Each rope loop in a robot's forearm is wound on a capstan. One end of the rope is fixed to the capstan itself. The other end needs a drum that can be turned against the capstan to tension the rope to 110 N and then locked. Sixty a year.

What you meet, from the face where the capstan's own barrel ends:
- A knurled steel stub, 6 mm across and 7.1 mm long; a bearing follows 0.1 mm beyond.
- The capstan's barrel, 9.3 mm across and 1.5 mm long. Yours carries on from it, so that the 0.7 mm rope lies at 10 mm pitch diameter.
- The rope's end, with a ball already swaged on that needs a 2.1 mm hole.
- A bore of 16.8 mm round the whole; on some capstans a like drum turns 16.8 mm away.

The tight strand pulls 215 N at peak, and an estimated 280 N with the forearm rolled half round. A hex key from the side must both hold the drum while the motor winds and lock it afterwards.

The lock has to carry 280 N × 5 mm = 1.4 N m in very little room. A set screw would bear on one spot of the knurl, so I slit the drum on one side and draw it shut with an M2 screw of class 12.9. That pulls with about 1.4 kN, which I estimate gives 2 N m by friction alone; the knurl's bite comes on top. The key in the screw's head also holds the drum during winding.

It is turned from 7075, soft enough for the knurl to bite. A barrel of 9.3 mm, 1.5 mm long, continues the capstan's. Behind it a flange of 15 mm, 5.4 mm long, houses the screw, all but the edge of its head, which stands out 0.6 mm and sweeps a circle of 16.2 mm. That leaves 0.3 mm all round in the bore. Between neighbouring drums there are 1.8 mm from flange to flange, and 0.6 mm where two heads meet. The whole is 6.9 mm long and stays off the bearing.

The ball lies in a keyhole in the flange, open from outside, with a 1 mm slot leading to the barrel. The rope can thus be laid in with its ball on.

The part in build123d (millimetres):

```python
"""Clamp drum. The second half of a split capstan, for the rope's other end. A key in its screw holds it while the motor winds the rope to 110 N, and then draws it into the knurl with 1.4 kN.

z runs along the capstan from the flange of its motor; the face where the capstan's own barrel ends is at z = 14.8."""

import functools
import math
from build123d import *

CLEARANCE = {2: 2.4, 2.5: 2.9, 3: 3.4, 4: 4.5, 5: 5.5, 6: 6.6}  # ISO 273
CAP_HEAD = {2: 3.8, 2.5: 4.5, 3: 5.5, 4: 7}  # ISO 4762
LEAD_IN = 0.3
X, Y, Z = Vector(1, 0, 0), Vector(0, 1, 0), Vector(0, 0, 1)


def polar(radius, angle):
    return radius * math.cos(math.radians(angle)), radius * math.sin(math.radians(angle))


def seat(point, way=Z):
    """A place on a face, with its z pointing out of the face."""
    return Location(Plane(point, z_dir=way))


def sunk(places, depth):
    return [place * Pos(Z=-depth) for place in places]


ROPE, ROPE_PULLEY = 0.7, 10
ROPE_PLANE = 14.8
CLAMP_START = 16.3
CLAMP_END = 21.7
CAPSTAN_STUB = 6
CLAMP_D = 15
CLAMP_SLIT = 0.6
CLAMP_SCREW = (4.5, 3.2)
ANCHOR_BALL, ANCHOR_SLOT, ANCHOR_BACK, ANCHOR_IN = 2.1, 1, 2.5, 1.5  # a keyhole: the ball lies so far back from the slot's mouth, and so far in the flange


def half_section(*points, edge=LEAD_IN, blend=None):
    """Half section (radius, height) of a turned piece, counter-clockwise; its square outside corners are chamfered, and "blend" rounds one corner."""
    corners = []
    for before, here, after in zip(points[-1:] + points[:-1], points, points[1:] + points[:1]):
        back, on = Vector(before) - Vector(here), Vector(after) - Vector(here)
        if edge and here[0] > 0 and abs(back.dot(on)) < 1e-6 and on.cross(back).Z > 0 and min(back.length, on.length) > 2.5 * edge:
            corners += [Vector(here) + back.normalized() * edge, Vector(here) + on.normalized() * edge]
        else:
            corners.append(Vector(here))
    with BuildSketch(Plane.XZ) as section:
        Polygon(*corners, align=None)
        if blend:
            fillet(corners_near(section, blend[0]), blend[1])
    return section.sketch


@functools.cache
def cutter(*points):
    with BuildPart() as tool:
        revolve(half_section((0, points[0][1]), *points, (0, points[-1][1]), edge=0), Axis.Z)
    return tool.part


def cut(places, *points):
    """A round hole at each place; points are (radius, height) from the bottom up."""
    with Locations(*places):
        add(cutter(*points), mode=Mode.SUBTRACT)


def drill(places, d, depth, above=0):
    cut(places, (d / 2, -depth), (d / 2, above))


def counterbore(places, size, deep, depth):
    head, hole = CAP_HEAD[size] / 2 + 0.25, CLEARANCE[size] / 2
    cut(places, (hole, -depth), (hole, -deep), (head, -deep), (head, 0))


def belt_outline(first, second, plane=Plane.XY):
    """Two circles (x, y, radius) and the tangents between them."""
    (x0, y0, r0), (x1, y1, r1) = first, second
    along = math.degrees(math.atan2(y1 - y0, x1 - x0))
    spread = math.degrees(math.acos((r0 - r1) / math.hypot(x1 - x0, y1 - y0)))
    ends = [[Vector(x, y) + Vector(polar(r, along + turn)) for turn in (spread, middle, -spread)] for (x, y, r), middle in ((first, 180), (second, 0))]
    with BuildSketch(plane) as outline:
        with BuildLine():
            for end in ends:
                ThreePointArc(*end)
            for k in (0, 2):
                Line(ends[0][k], ends[1][k])
        make_face()
    return outline.sketch


def slab(xs, ys, zs, radius=0, mode=Mode.ADD):
    """A block between two values of x, y and z, its upright edges rounded."""
    with BuildSketch(Plane.XY.offset(min(zs))) as plan:
        with Locations((sum(xs) / 2, sum(ys) / 2)):
            Rectangle(abs(xs[1] - xs[0]), abs(ys[1] - ys[0]))
        if radius:
            fillet(plan.vertices(), radius)
    extrude(plan.sketch, abs(zs[1] - zs[0]), mode=mode)


def both(size):
    return -size, size


def corners_near(sketch, *points):
    return [sketch.vertices().sort_by_distance((*point, 0))[0] for point in points]


FAR = both(200)
CLAMP_BOLT = seat((*CLAMP_SCREW, (CLAMP_START + CLAMP_END) / 2), Y)


def keyhole_slot(side, face):
    """The ends of the slot through which a strand leaves its ball for the barrel: on the capstan (side 1) or the clamp drum (-1), whose flange ends at "face"."""
    barrel = side * (ROPE_PULLEY - ROPE) / 2
    return Vector(barrel, -ANCHOR_BACK, face - side * ANCHOR_IN), Vector(barrel, 0, face + side * ANCHOR_SLOT / 2)


def keyhole(side, face):
    """Open from outside, so that a strand is laid in with its ball already swaged on."""
    ball, mouth = keyhole_slot(side, face)
    extrude(belt_outline(*[(end.Y, end.Z, ANCHOR_SLOT / 2) for end in (ball, mouth)], Plane.YZ.offset(ball.X)), CLAMP_D, dir=side * X, mode=Mode.SUBTRACT)
    drill([seat(ball, side * X)], ANCHOR_BALL, (ANCHOR_BALL - ROPE) / 2, CLAMP_D)


rim, barrel, stub = CLAMP_D / 2, (ROPE_PULLEY - ROPE) / 2, CAPSTAN_STUB / 2
ear = CLAMP_SCREW[1]
with BuildPart() as drum:
    revolve(half_section((stub, ROPE_PLANE), (barrel, ROPE_PLANE), (barrel, CLAMP_START), (rim, CLAMP_START), (rim, CLAMP_END), (stub, CLAMP_END), edge=0.2), Axis.Z)
    slab((0, CLAMP_D), both(CLAMP_SLIT / 2), FAR, mode=Mode.SUBTRACT)
    counterbore(sunk([CLAMP_BOLT], ear - rim), 2, rim - ear, rim)
    drill(sunk([CLAMP_BOLT], ear), 2, rim)
    keyhole(-1, CLAMP_START)

result = drum.part
```
